- A small vehicle of 9 kg has two solid axles. This piece links one axle to the frame, lets it swing up and down, and lets it roll.
- Datum: axle centre; x towards the frame pivots, z up.
- Axle tube: 19.05 mm diameter along x. Shoulders 32 mm across stand at x = 43 and x = 89.
- Frame pivots: x = 155, z = 15. Steel bushes of 8 mm diameter reach 8 mm inward from rail faces at y = ±60, and end in 12 mm heads.
- Motion: swing 6.3 degrees up and 3 down; roll 4.4 degrees each way.
- Room: a gearbox fills x = 102 to 135, up to 48 mm either side of centre. Its screw and dowel bosses reach back to x = 96. A motor hangs 20 mm above the tube's axis.
- Load: 48 N along x on one wheel, 170 mm off centre.
- Wet floor, indoors. Two a year.

The shape is a sleeve with two arms that must pass outside a gearbox. Printing it in nylon gives that fork in one piece without a mould, and nylon runs on the tube and bushes without separate liners.

The sleeve is 45.4 mm long, which leaves 0.3 mm at each shoulder. Its wall is 6.3 mm. All three running bores have 0.35 mm of play, to suit a printed surface.

The arms are 7.4 mm wide and stand 52.3 mm from the centre, clear of the gearbox. An off-centre push loads the eyes, 112 mm apart: 48 x 170 / 112 = 73 N, plus half the push, makes 97 N. On an 8 mm bush that is 97 / (8 x 7.4) = 1.6 MPa. Triangular openings where the arms leave the sleeve save powder and weight.

The part in CadQuery (millimetres):

```python
"""Wishbone."""

import cadquery as cq

RUNNING = 0.35
RAIL_Y = 60
PIVOT_X, PIVOT_Z, EYE_W = 155, 15, 7.4
BUSH_D = 8
TUBE_D = 19.05
NOSE_D, NOSE_TO, COLLAR_FROM = 32, 43, 89
X = cq.Vector(1, 0, 0)
Y = cq.Vector(0, 1, 0)
SIDES = (-1, 1)


def outline(points):
    """A closed sketch through the points; a third number rounds that corner."""
    sketch = cq.Sketch().polygon([p[:2] for p in [*points, points[0]]])
    for x, y, radius in (p for p in points if len(p) == 3):
        sketch = sketch.reset().vertices(cq.selectors.NearestToPointSelector((x, y, 0))).fillet(radius)
    return sketch.reset()


def mirrored(points):
    """The points, and their images in the first axis on the way back."""
    return [*points, *[(p[0], -p[1], *p[2:]) for p in points[::-1]]]


def seat(body, point, way, d, depth, lead=0.4):
    """A bore with a lead-in chamfer."""
    point = cq.Vector(*point)
    return (
        body
        .cut(cq.Workplane(obj=cq.Solid.makeCylinder(d / 2, depth, point, way)))
        .cut(cq.Workplane(obj=cq.Solid.makeCone(d / 2 + lead, d / 2, lead, point, way)))
    )


outer, start, end = RAIL_Y - 0.3, NOSE_TO + 0.3, COLLAR_FROM - 0.3
inner = outer - EYE_W

plan = outline(mirrored([(start + 2, -10), (end - 2, -outer, 20), (PIVOT_X + 10, -outer), (PIVOT_X + 10, -inner), (end + 8, -inner, 10), (end - 3, -14)]))
profile = outline([(start, -7), (end + 14, -7, 40), (PIVOT_X + 9, PIVOT_Z - 7, 7), (PIVOT_X + 9, PIVOT_Z + 11, 8), (end + 12, 8, 40), (start, 8)])

bone = (
    cq.Workplane("XY", origin=(0, 0, -10)).placeSketch(plan).extrude(40)
    .intersect(cq.Workplane("XZ").placeSketch(profile).extrude(RAIL_Y, both=True))
    .union(cq.Workplane("YZ", origin=(start, 0, 0)).circle(NOSE_D / 2).extrude(end - start))
)
for side in SIDES:
    window = (
        cq.Workplane("XY", origin=(0, 0, -10))
        .polyline([(start + 18, side * 20), (end - 8, side * 20), (end - 1, side * 47)]).close()
        .extrude(20)
        .edges("|Z").fillet(2)
    )
    bone = bone.cut(window)
    bone = seat(bone, (PIVOT_X, side * inner, PIVOT_Z), Y * side, BUSH_D + RUNNING, EYE_W)
bone = seat(bone, (start, 0, 0), X, TUBE_D + RUNNING, end - start)

result = bone
```
